We need the plates that carry a tipping body's hinge at the tail of a model truck's frame. One goes on each face of each frame rail, so 800 a year.

Take the hinge axis as datum. The rail is 4 mm steel plate. Its top edge lies 15 mm below the axis, from 15 mm ahead to 10 mm behind, and its underside 35 mm below. Further forward the rail rises to about 5 mm below the axis.

The body's arm swings 50° in the rail's own plane, between the two plates. Its pin is a shoulder screw, 6 mm across with a 10 mm shoulder, whose head and nut bear on the plates' outer faces. An M4 bolt for a spring strut crosses the rail 5 mm behind and 27 mm below the axis, and pushes up with 235 N.

The hinge carries up to 400 N a side, in any direction. Above the rail, stay within 20 mm of the axis. The truck works outdoors in sand.

Two plates and the 4 mm rail must fill the pin's 10 mm shoulder, so each plate is 3 mm thick. I laser-cut it from S235, which welds straight to the rail.

Each plate takes half of the 400 N. On a 6 mm hole in 3 mm plate that is 11 MPa, so strength does not set the outline. The weld does: the plate runs 32 mm forward of the axis and down to the rail's underside, which gives a long seam well away from the hole. Above the rail it narrows to a rounded head, with 6 mm of metal over the finished hole and its corners less than 16 mm from the axis.

The strut's bolt gets a 4.5 mm clearance hole, so the plates also thicken the rail where that bolt pushes. The hinge hole is reamed in line through both plates after welding, because weld heat would pull two finished holes apart. Cut at its full 6 mm, the hole would leave the reamer nothing to cut. So I laser-cut it at 5.5 mm, which leaves 0.25 mm all round; once both plates are welded on, it is drilled to 5.8 mm and reamed to 6 mm.

The part in CadQuery (millimetres):

```python
"""Hinge cheek.

x runs rearward from the truck's front axle and z up from the ground, so the hinge axis lies at x 335, z 162; y = 0 is the middle of the plate's thickness.
"""

import cadquery as cq

CLEAR = {1.6: 1.8, 2: 2.4, 2.5: 2.9, 3: 3.4, 4: 4.5, 5: 5.5}
HINGE = (335, 162)
HINGE_PILOT_D = 5.5  # drilled to 5.8 and reamed to 6 in line, once both plates are welded on
CHEEK_T = 3
CHEEK = [(303, 127, 1), (341, 127, 6), (347, 134, 6), (347, 152, 6), (344, 171, 7), (328, 171, 7), (323, 158, 3), (303, 154, 1)]
SHOCK_TOP = (340, 135)


def make_hinge_cheek():
    cheek = cq.Workplane("XZ").polyline([p[:2] for p in CHEEK]).close().extrude(CHEEK_T / 2, both=True)
    for x, z, r in CHEEK:
        cheek = cheek.edges(cq.selectors.NearestToPointSelector((x, 0, z))).fillet(r)
    return (
        cheek.faces("<Y")
        .workplane(origin=(0, 0, 0))
        .pushPoints([HINGE])
        .hole(HINGE_PILOT_D)
        .pushPoints([SHOCK_TOP])
        .hole(CLEAR[4])
    )


result = make_hinge_cheek()
```
